Two hundred of these a year close the underside of the wing-folding hinges on a small aircraft, one for each hand. From the underside of the hinge cup, on the hinge axis, the outer ring of a 20 × 31 × 5 bearing ends 2.5 mm up in a 31 mm bore and must be held there; the turning spigot, with a circlip reaching out to radius 12.5, ends 0.2 mm up. A 6 mm cable tube that turns with the wing passes through the centre. The cup has M2 threads at radius 17.7, at 180° and ±75°, and there is 3 mm of room below it, screw heads included. Around 0° the cup reaches at least 2 mm lower than this underside, everywhere outside radius 16.1 mm. A torsion spring's 1 × 1.8 mm leg comes down at radius 7.2, at 180°, and twists with 0.69 N m. The wing loads the bearing with 6 N m in a pull-up.

Holding a bearing ring and anchoring a spring in 3 mm of height calls for metal. I mill the piece from 7075-T6 in two set-ups and anodise it.

A rim, 30.8 mm outside and 28 mm inside, rises 2.5 mm to the bearing and touches only its outer ring. Inside it the circlip turns freely, with 1.5 mm to spare. If the ring tries to tilt, the rim's edge sees up to 6,000 / 29.4 = 204 N. One M2 screw could take all of that at about 100 MPa.

The plate is 1.2 mm thick; with 1.6 mm screw heads it needs 2.8 mm. Three ears reach the threads, and the rest is cut back to radius 15.8 mm, which clears the lower part of the cup by 0.3 mm.

The spring leg pushes with 690 / 7.2 = 96 N on a 2.3 mm hole. The centre hole is 6.5 mm, so the cable tube turns without rubbing. Ears and leg hole are symmetrical about one line, so the same piece serves both wings.

CAD program (build123d, mm):

```python
"""Knuckle floor. Its rim clamps the bearing's outer ring, and it holds the spring's lower leg."""

import math
from collections import namedtuple
from build123d import *

RACE_D = 31
RACE_W = 5
RACE_TOP = -1
LIP_R = 14
CUP_R = 20
CUP_DEPTH = 8.5
FLOOR_R = 15.8
FLOOR_T = 1.2
FLOOR_SCREW_R = 17.7
FLOOR_SCREW_ANGLE = 75
LINER_D = 6
Spring = namedtuple("Spring", "wire pitch mean turns low high preload depth", defaults=[0])
KNUCKLE_SPRING = Spring(1, 1.04, 14.2, 17, 0.9, 2, 145, 1.8)
LEG_BEND = 1.25
LEG_PLAY = 0.5
CLEAR = {2: 2.4, 2.5: 2.9, 3: 3.4}


def polar(radius, angle):
    return (radius * math.cos(math.radians(angle)), radius * math.sin(math.radians(angle)))


def rod(d, start, end, mode=Mode.ADD):
    """A cylinder from point to point, in the part that is being built."""
    way = Vector(end) - Vector(start)
    add(Solid.make_cylinder(d / 2, way.length, Plane(start, z_dir=way)), mode=mode)


def leg_radius(spring):
    return math.hypot(spring.mean / 2, LEG_BEND * spring.wire)


def leg_hole(spring):
    return max(spring.wire, spring.depth) + LEG_PLAY


FLOOR_SCREWS = [polar(FLOOR_SCREW_R, angle) for angle in (FLOOR_SCREW_ANGLE, 180, -FLOOR_SCREW_ANGLE)]
RACE_BOTTOM = RACE_TOP - RACE_W


def floor_outline():
    with BuildSketch() as outline:
        Circle(FLOOR_R)
        for x, y in FLOOR_SCREWS:
            SlotCenterPoint((x / 2, y / 2), (x, y), 2 * (CUP_R - FLOOR_SCREW_R))
        fillet([v for v in outline.vertices() if abs(math.hypot(v.X, v.Y) - FLOOR_R) < 0.01 and min(math.dist((v.X, v.Y), at) for at in FLOOR_SCREWS) < 5], 2.1)
    return outline.sketch


with BuildPart() as floor:
    rod(RACE_D - 0.2, (0, 0, 0), (0, 0, RACE_BOTTOM + CUP_DEPTH))
    Hole(LIP_R)
    extrude(floor_outline(), amount=FLOOR_T, dir=(0, 0, -1))
    Hole(LINER_D / 2 + 0.25)
    with Locations(*FLOOR_SCREWS):
        Hole(CLEAR[2] / 2)
    with Locations((-leg_radius(KNUCKLE_SPRING), 0)):
        Hole(leg_hole(KNUCKLE_SPRING) / 2)

result = floor.part
```
